A mecanum wheel's nine rollers are held between two halves. This is the half on the motor side of a right-hand wheel. Datum: wheel axis and joint face.

- Rollers: axes 32.5 mm from the wheel axis, at 45° to it, 40° apart. The supporting faces stand 18.3 mm from each roller's middle. Rollers are up to 15 mm across.
- Each roller turns on a 3 mm steel pin, pressed in from this side with at least 3 mm of grip.
- Up to 66 N on one roller.
- Five 2.2 mm screws on a 15.6 mm radius pass through into a wheel centre.
- Turned over, the same basic shape must serve as the opposite half. There it seats the 43.9 mm centre, 2 mm from the joint.
- Halves of left- and right-hand wheels must not close together.
- Keep inside 40 mm radius and 20 mm from the joint.
- 4,000 a year, and as many opposite halves.

Nine curved lobes on a drum call for moulding, and PA6 is tough enough to grip a pressed pin. If one roller end took all 66 N, a seat 3.7 mm deep would see 66 / (3 x 3.7) = 6 MPa.

The face is a dish 2.5 mm thick. Each lobe grows out of it as a rounded finger, with an ear behind it to hold the pin. The ears are cored from behind to avoid thick nylon, and the dish is relieved round each roller's end.

Moulding nine slanted holes would need nine slides. Instead the seats are drilled in a jig at 2.9 mm, with a small countersink. On this half they run right through, so the pins can enter. That is the only difference from the opposite half, so one tool makes both.

A 2 mm flange carries five screw eyes. A peg on one eye and a hole in another let two halves of this hand close in one position only. The other hand has them at other eyes.

CAD program (FreeCAD, mm):

```python
"""Inner half RH."""

import math
import FreeCAD as App
import Part
from FreeCAD import Vector

WHEEL_R = 40
DRAFT = 1
ROLLERS, ROLLER_SKEW, ROLLER_CIRCLE = 9, 45, 32.5
CORE_LENGTH = 36
ROLLER_PLAY = 0.3
EAR_AT = CORE_LENGTH / 2 + ROLLER_PLAY  # from a roller's middle to the face of its lobe
BLIND_SEAT = 2.7
PIN_DRILL, PIN_COUNTERSINK, DRILL_POINT = 2.9, 3.4, 118
WHEEL_HALF, WAIST = 18.5, 12.8  # the lip's crest, and the level at which the lobes are widest
FUNNEL_R, FUNNEL_Z, LIP_R = 22.3, 15.8, 26.2
DISH_R, DISH_SLOPE, DISH_WALL = 26.6, 19, 2.5
TOOTH = [(8, 29.7, 4.6, 30.8, 5.3), (14.5, 27.9, 7.3, 28.8, 7.6), (19.5, 27.7, 10.2, 28.9, 9.2), (23.5, 30, 11.8, 31, 9.4),
         (26.5, 32.2, 12.6, 34, 9.8), (29.5, 33.2, 14, 36.1, 12.3), (32.5, 33.2, 15.4, 35.9, 15.4), (35.5, 32.4, 16.8, 34.6, 18.3),
         (38.5, 31, 18.4, 32.2, 20.4), (41.5, 28.1, 20.2, 28.6, 21.4), (44.5, 24.1, 21.4, 24.4, 22.6)]
LOBE_ASIDE, LOBE_FROM, LOBE_TOP, LOBE_FALL, LOBE_CROWN_R, LOBE_ROOT_R = 15, 26, 18.6, 3, 5.5, 5
EAR_R, EAR_FROM, EAR_TO, EAR_FOOT, EAR_DRAFT = 4.7, 18.5, 30.6, 10.3, 15
EAR_FACE_R, EAR_RELIEF_R, EAR_RELIEF = 5.1, 6.1, 1.4  # the dish stands clear of each roller's end
POCKET_R, POCKET_FROM, POCKET_TO, TRENCH, TRENCH_ASIDE = 2.8, 23, 27, (5.5, 1.6), 16.8
ROOT_CORE_D, ROOT_CORE_AT, ROOT_CORE_ASIDE = 2.6, 20.3, 16.4
DRUM_R, DRUM_BORE, FLANGE, FLANGE_R = 24.1, 22.05, 2, 19.9
BOSS_CIRCLE = 15.6
EYE_WIDTH, EYE_HOLE, PEG_CIRCLE, PEG_D, PEG_PLAY = 5.4, 2.5, 19.6, 1.8, 0.2
SPOKES = 5
PEG_EYE = {1: 1, -1: 2}  # for each hand, the eye that carries the peg
ORIGIN, X, Y, Z = Vector(0, 0, 0), Vector(1, 0, 0), Vector(0, 1, 0), Vector(0, 0, 1)


def polar(radius, angle):
    return radius * math.cos(math.radians(angle)), radius * math.sin(math.radians(angle))


def slope(angle):
    return math.tan(math.radians(angle))


def all_round(shape, count):
    """Separate copies of a feature, evenly spaced about z."""
    return [shape.rotated(ORIGIN, Z, k * 360 / count) for k in range(count)]


def turned(*profile):
    """A solid of revolution about z, from (radius, z) corners."""
    corners = [Vector(r, 0, z) for r, z in profile]
    return Part.Face(Part.makePolygon(corners + corners[:1])).revolve(ORIGIN, Z, 360)


def roller_plane(hand):
    """The middle of the first roller; z runs along its axis, away from the joint."""
    return App.Placement(Vector(ROLLER_CIRCLE, 0, 0), App.Rotation(X, -hand * (90 - ROLLER_SKEW)))


def dish_z(radius):
    return WHEEL_HALF - (radius - DISH_R) * slope(DISH_SLOPE)


def cage_rib(angle, shoulder_x, shoulder_y, edge_x, edge_y):
    """The corners of one rib of the cage: from the lip over the dish or the finger, whichever is higher, and down to the waist."""
    lip, shoulder, edge = Vector(*polar(DISH_R, angle), 0), Vector(shoulder_x, shoulder_y, 0), Vector(edge_x, edge_y, 0)
    corners = [lip + Vector(0, 0, WHEEL_HALF)]
    for spot in [lip + (shoulder - lip) * (k / 3) for k in (1, 2, 3)] + [edge + (shoulder - edge).normalize() * 0.2]:
        along, across = spot.x - LOBE_FROM, spot.y - LOBE_ASIDE
        finger = LOBE_TOP - along * slope(LOBE_FALL) - across ** 2 / (2 * LOBE_CROWN_R) - min(along, 0) ** 2 / (2 * LOBE_ROOT_R)
        corners.append(spot + Vector(0, 0, max(dish_z(spot.Length), finger)))
    return corners + [edge + Vector(0, 0, WAIST)]


def along_rib(corners, share):
    """A point of the smooth curve that these corners shape."""
    while len(corners) > 1:
        corners = [a + (b - a) * share for a, b in zip(corners, corners[1:])]
    return corners[0]


def lobed_dish(hand, sections=9):
    """The wheel's face, solid down to the waist: a loft through rings that swell from the round lip to the saw-toothed outline."""
    if hand < 0:
        return lobed_dish(1).mirror(ORIGIN, Y)
    ribs, pitch, rings = [cage_rib(*row) for row in TOOTH], App.Rotation(Z, 360 / ROLLERS), []
    for k in range(sections):
        spots = [along_rib(rib, k / (sections - 1)) for rib in ribs]
        spots += [pitch.multVec(spot) for spot in spots[:3]]
        knots = [float(knot) for knot in range(len(spots) + 4)]
        curve = Part.BSplineCurve()
        curve.buildFromPolesMultsKnots(spots, [1] * len(knots), knots, False, 3)
        rings.append(Part.Wire(all_round(curve.toShape(), ROLLERS)))
    return Part.makeLoft(rings, True, False, False, 8)


def slot(start, end, aside, level, radius):
    """The outline of a slot along x, from centre to centre."""
    return Part.Wire([
        Part.makeCircle(radius, Vector(end, aside, level), Z, -90, 90),
        Part.makeLine(Vector(end, aside + radius, level), Vector(start, aside + radius, level)),
        Part.makeCircle(radius, Vector(start, aside, level), Z, 90, 270),
        Part.makeLine(Vector(start, aside - radius, level), Vector(end, aside - radius, level)),
    ])


def drafted_slot(start, end, aside, level, radius, amount, taper):
    """A slot raised or sunk by that amount, narrowing by the taper on the way."""
    far_radius = radius - abs(amount) * slope(taper)
    return Part.makeLoft([slot(start, end, aside, level, radius), slot(start, end, aside, level + amount, far_radius)], True, True)


def ear(hand, level, draft):
    """The block that runs out from the drum behind a lobe and carries one end of a roller's pin, from the waist up or down to that level."""
    block = drafted_slot(EAR_FROM, EAR_TO, hand * LOBE_ASIDE, WAIST, EAR_R, level - WAIST, draft)
    beyond = Part.makeBox(2 * WHEEL_R, 2 * WHEEL_R, WHEEL_R, Vector(-WHEEL_R, -WHEEL_R, EAR_AT))
    return block.common(beyond.transformed(roller_plane(hand).toMatrix()))


def lobe_pocket(hand):
    """Cores a lobe out from behind, with a trench that runs on under the pin's seat and a pin in the ear's root."""
    aside, depth = hand * LOBE_ASIDE, EAR_FOOT - WAIST - 0.5
    pocket = drafted_slot(POCKET_FROM, POCKET_TO, aside, WAIST, POCKET_R, depth, -DRAFT)

    near, far = Vector(POCKET_FROM, aside, WAIST), Vector(POCKET_TO, aside, WAIST)
    side, diagonal = POCKET_R * Y, POCKET_R * math.sqrt(0.5)
    flank = Part.Wire([
        Part.Arc(near - X * POCKET_R, near + Vector(-diagonal, diagonal, 0), near + side).toShape(),
        Part.makeLine(near + side, far + side),
        Part.Arc(far + side, far + Vector(diagonal, diagonal, 0), far + X * POCKET_R).toShape(),
        Part.makeLine(far + X * POCKET_R, near - X * POCKET_R),
    ])
    dome = Part.Face(flank).revolve(Vector(0, aside, WAIST), X, 180)

    length, width = TRENCH
    trench = drafted_slot(POCKET_TO + width / 2, POCKET_TO + length - width / 2, hand * TRENCH_ASIDE, WAIST + 0.2,
                          width / 2, depth, -DRAFT)

    core_depth = WAIST + POCKET_R + 0.3 - EAR_FOOT
    core = Part.makeCone(ROOT_CORE_D / 2, ROOT_CORE_D / 2 + core_depth * slope(DRAFT), core_depth,
                         Vector(ROOT_CORE_AT, hand * ROOT_CORE_ASIDE, WAIST + POCKET_R), Vector(0, 0, -1))
    return pocket.fuse(dome).fuse(trench).fuse(core).removeSplitter()


def wheel_hollow(hand):
    """The room round the drum and behind the dish, in which the rollers lie; the ears stand into it."""
    under = WHEEL_HALF - DISH_WALL
    drum = DRUM_R + under * slope(DRAFT)
    room = turned((DRUM_R, 0), (WHEEL_R, 0), (WHEEL_R, dish_z(WHEEL_R) - DISH_WALL), (DISH_R, under),
                  (drum + 1, under), (drum, under - 1))
    room = room.rotated(ORIGIN, Z, hand * 30)  # the seam lies within an ear
    return room.cut(all_round(ear(hand, WHEEL_HALF, -DRAFT), ROLLERS))


def wheel_bore():
    """The seat of the spoked centre, and the rounded lip above it."""
    lip, funnel = Vector(LIP_R, 0, WHEEL_HALF), Vector(FUNNEL_R, 0, FUNNEL_Z)
    # the arc leaves the lip's crest level
    radius = (funnel - lip).Length ** 2 / (2 * (WHEEL_HALF - FUNNEL_Z))
    centre = lip - Vector(0, 0, radius)
    middle = centre + ((lip - centre) + (funnel - centre)).normalize() * radius
    outline = Part.makePolygon([lip, Vector(LIP_R, 0, WHEEL_R), Vector(0, 0, WHEEL_R), Vector(0, 0, FLANGE),
                                Vector(DRUM_BORE, 0, FLANGE), funnel])
    profile = Part.Wire(outline.Edges + [Part.Arc(funnel, middle, lip).toShape()])
    return Part.Face(profile).revolve(ORIGIN, Z, 360)


def seat_depth(inner):
    return 1.5 * EAR_R if inner else BLIND_SEAT


def pin_seat(inner):
    """The drilled hole for a pin's end, along the roller's axis: blind in the outer half, through in the inner one."""
    r, mouth, floor = PIN_DRILL / 2, PIN_COUNTERSINK / 2, EAR_AT + seat_depth(inner)
    return turned((0, EAR_AT - 1), (mouth, EAR_AT - 1), (mouth, EAR_AT), (r, EAR_AT + mouth - r), (r, floor), (0, floor + r / slope(DRILL_POINT / 2)))


def wheel_body(hand):
    """A lobed dish on a drum, with five eyes for the screws: one moulding serves as both halves of a wheel.
    Its peg and hole let two of one hand close in one position only, with their pin seats in line, and two of unlike hands in none."""
    peg_angle = PEG_EYE[hand] * 360 / SPOKES
    half = lobed_dish(hand)
    half = half.fuse(turned((FLANGE_R, 0), (DISH_R, 0), (DISH_R, WAIST), (FLANGE_R, WAIST))).removeSplitter()
    half = half.cut(wheel_hollow(hand))
    half = half.multiFuse(all_round(ear(hand, EAR_FOOT, EAR_DRAFT), ROLLERS)).removeSplitter()

    relief = turned((0, WAIST), (EAR_RELIEF_R, WAIST), (EAR_RELIEF_R, EAR_AT - EAR_RELIEF), (EAR_FACE_R, EAR_AT), (0, EAR_AT))
    half = half.cut(all_round(relief.transformed(roller_plane(hand).toMatrix()), ROLLERS))
    half = half.cut(all_round(lobe_pocket(hand), ROLLERS))
    half = half.cut(wheel_bore()).removeSplitter()

    eye = Part.Face(slot(BOSS_CIRCLE, FLANGE_R, 0, 0, EYE_WIDTH / 2)).extrude(Vector(0, 0, FLANGE))
    eye = eye.cut(Part.makeCylinder(EYE_HOLE / 2, FLANGE, Vector(BOSS_CIRCLE, 0, 0)))
    half = half.multiFuse(all_round(eye, SPOKES)).removeSplitter()

    peg = turned((0, 0.2 - FLANGE), (PEG_D / 2 - 0.3, 0.2 - FLANGE), (PEG_D / 2, 0.6 - FLANGE), (PEG_D / 2, 0), (0, 0))
    half = half.fuse(peg.translated(Vector(*polar(PEG_CIRCLE, peg_angle), 0)))
    half = half.cut(Part.makeCylinder((PEG_D + PEG_PLAY) / 2, FLANGE, Vector(*polar(PEG_CIRCLE, -peg_angle), 0)))
    return half.removeSplitter()


hand = 1
inner = True

half = wheel_body(hand)
seat = pin_seat(inner).transformed(roller_plane(hand).toMatrix())
half = half.cut(all_round(seat, ROLLERS)).removeSplitter()

result = half
Part.show(result)
```
